Inside a wheel motor, something has to hold the wound stator on the standing axle and give the parking brake a seat. Forty are needed a year. Datum: the stator's middle, z outboard, in mm.

- Axle: 20.04 seat from z −12, where a collar stops it, to a circlip at z 0. A 5 × 5 × 10 key sits about z −6, its top 12 from the axis.
- Stator: 100 bore, z −12 to 12. Its timing keyway, 3 wide, must stand 140 degrees from the axle's key.
- Brake: 92 across, seated at z 0, with three M4 threads at radius 41.5 (60, 180 and 300 degrees), screwed from inboard.
- Sensor board inboard, on two M3 screws at radius 38.5, ±30 degrees from the key.
- The brake's lead passes from inboard to outboard.
- Peak torque 20 N m from the stator, 12 N m from the brake.

The stator has to sit concentric with the axle, so rim and bore are turned in one chucking from 6061-T6 bar. The rim is 99.94 mm for a bonded fit in the stator. A 104 mm lip at its outboard end stops the stator endwise.

The brake fits into a 92 mm cup, which leaves a 4 mm wall under the stator. Below it a 12 mm web fills the length between collar and circlip.

The 20 mm bore is pressed on the 20.04 mm seat, and a broached keyway backs that up. If the key alone took 20 N m, it would press on its 2 × 5 mm straight flank with about 180 MPa. 6061-T6 stands that, but I want the press fit to share it.

A 3 mm hole, 6 mm deep, is drilled radially into the rim at 140 degrees. A spring pin in it enters the stator's keyway and fixes the timing. Six 20 mm windows save weight, and one passes the brake's lead.

The model, in build123d:

```python
"""Stator carrier."""

from math import cos, radians, sin
from build123d import *

CLEAR = {3: 3.4, 4: 4.5, 5: 5.5, 6: 6.6}  # ISO 273 medium
PITCH = {3: 0.5, 4: 0.7, 5: 0.8, 6: 1.0}
LEAD_IN = 0.5
PIN_D, PIN_L = 3, 8  # ISO 8752 spring pins
SLIP = 0.06
STATOR_BORE = 100
STACK_HALF = 12
SLOTS = 27
CLOCK_ANGLE, CLOCK_PROUD = 10.5 * 360 / SLOTS, 2  # a pin in the stator's keyway, under a tooth, sets the Hall timing
CARRIER_BORE = 20
CARRIER_LIP_D = 104
CARRIER_TOP = 13.5
WEB_TOP = 0
WINDOWS, WINDOW_R, WINDOW_D = 6, 27, 20
BRAKE_D = 92
BRAKE_SCREW_R = 41.5
BRAKE_ANGLES = (60, 180, 300)
KEY_W = 5
KEYWAY_TOP = 12.3
KEY_Z = (WEB_TOP - STACK_HALF) / 2
HALL_SCREW_R = 38.5
HALL_SCREW_ANGLE = 30
HALL_THREAD = 8
FLIP = Rot(180, 0, 0)


def facing(point, way):
    """A place whose z axis points along way."""
    return Location(Plane(point, z_dir=way))


def polar(radius, angle):
    return radius * cos(radians(angle)), radius * sin(radians(angle))


def outline(points, corner=0, plane=Plane.XY):
    with BuildSketch(plane) as sketch:
        Polygon(*points, align=None)
        if corner:
            fillet(sketch.vertices(), corner)
    return sketch.sketch


def half_section(*points):
    """Half a turned piece, as (radius, z)."""
    return outline(points, plane=Plane.XZ)


def blind_holes(d, places, deep):
    """Blind holes down each place's z axis, which end in the drill's point."""
    tool = revolve(half_section((0, 1), (d / 2, 1), (d / 2, -deep), (0, -deep - 0.3 * d)), Axis.Z, mode=Mode.PRIVATE)
    with Locations(*places):
        add(tool, mode=Mode.SUBTRACT)


def holes(d, places, length=16):
    """Through holes along each place's z axis."""
    with Locations(*places):
        Cylinder(d / 2, length, mode=Mode.SUBTRACT)


def tapped(d, places, deep):
    """Blind threads down each place's z axis, with the tap drill running four pitches on."""
    core, end = (d - PITCH[d]) / 2, -deep - 4 * PITCH[d]
    tool = revolve(half_section((0, 1), (d / 2, 1), (d / 2, -deep), (core, -deep), (core, end), (0, end - 0.6 * core)), Axis.Z, mode=Mode.PRIVATE)
    with Locations(*places):
        add(tool, mode=Mode.SUBTRACT)


HALL_HOLES = [polar(HALL_SCREW_R, side * HALL_SCREW_ANGLE) for side in (-1, 1)]
BRAKE_HOLES = [polar(BRAKE_SCREW_R, angle) for angle in BRAKE_ANGLES]
CARRIER_RIM = [(STATOR_BORE / 2 - 0.8, -STACK_HALF), ((STATOR_BORE - SLIP) / 2, 0.8 - STACK_HALF), ((STATOR_BORE - SLIP) / 2, STACK_HALF), (CARRIER_LIP_D / 2, STACK_HALF)]
CARRIER_CUP = [(BRAKE_D / 2 + LEAD_IN, CARRIER_TOP), (BRAKE_D / 2, CARRIER_TOP - LEAD_IN), (BRAKE_D / 2, WEB_TOP), (CARRIER_BORE / 2, WEB_TOP)]
CARRIER_WINDOWS = [polar(WINDOW_R, 360 / WINDOWS * k) for k in range(WINDOWS)]
CLOCK = facing((*polar(STATOR_BORE / 2, CLOCK_ANGLE), KEY_Z), (*polar(1, CLOCK_ANGLE), 0))

bore = CARRIER_BORE / 2
with BuildPart() as carrier:
    revolve(half_section((bore, LEAD_IN - STACK_HALF), (bore + LEAD_IN, -STACK_HALF), *CARRIER_RIM, (CARRIER_LIP_D / 2, CARRIER_TOP), *CARRIER_CUP), Axis.Z)
    holes(WINDOW_D, CARRIER_WINDOWS, 30)
    holes(CLEAR[4], BRAKE_HOLES, 30)
    Box(KEYWAY_TOP, KEY_W, 30, align=(Align.MIN, Align.CENTER, Align.CENTER), mode=Mode.SUBTRACT)
    tapped(3, [Pos(*p, -STACK_HALF) * FLIP for p in HALL_HOLES], HALL_THREAD)
    blind_holes(PIN_D, [CLOCK], PIN_L - CLOCK_PROUD)

result = carrier.part
```
